Two 6206 bearings (30 x 62 x 16 mm) carry each wheel axle of a farm robot, and this part keeps their inner rings apart on the 30 mm shaft while an M12 end bolt clamps the stack with up to 40 kN. From the inner bearing's outboard face as datum, the other bearing's near face must stand at 66.5 mm; the housing's shoulders for the outer rings are 66.4 mm apart, the inner rings' faces reach to 40 mm diameter, and the housing's bore around the part is 56 mm. It turns with the axle behind a seal, and 800 are needed a year.

Only the length has to be exact. At 66.5 mm the sleeve is 0.1 mm longer than the land between the outer rings, so the bolt's force runs through the sleeve and not through the balls.

The bore is 30.5 mm, which slides over the shaft without a fit. The outside is 38 mm, so the sleeve bears on the inner rings only and stays clear of the seals.

After the 0.5 mm chamfers each end still has 296 mm² of face. The clamp load gives 40,000 / 296 = 135 MPa there, which S235 carries, so no better steel is needed. I turn it from thick tube, which leaves little to bore out, and face both ends square. Zinc plating keeps it from rusting in store and in the hub.

CAD program (CadQuery, mm):

```python
"""Bearing spacer."""

import cadquery as cq

SIDE_X = 340
SIDE_T = 2.5
PLATE_T = 6
INNER_X = SIDE_X - SIDE_T
DOUBLER_X = INNER_X - PLATE_T
AXLE_D = 30
SEAL_D = 38
HUB_BEARING, HUB_BEARING_X = (AXLE_D, 62, 16), (DOUBLER_X, 414)

outside = SEAL_D
bore = AXLE_D + 0.5
length = HUB_BEARING_X[1] - HUB_BEARING_X[0] - HUB_BEARING[2]
edge = 0.5

result = (
    cq.Workplane("XY")
    .circle(outside / 2)
    .circle(bore / 2)
    .extrude(length)
    .faces("|Z")
    .edges()
    .chamfer(edge)
)
```
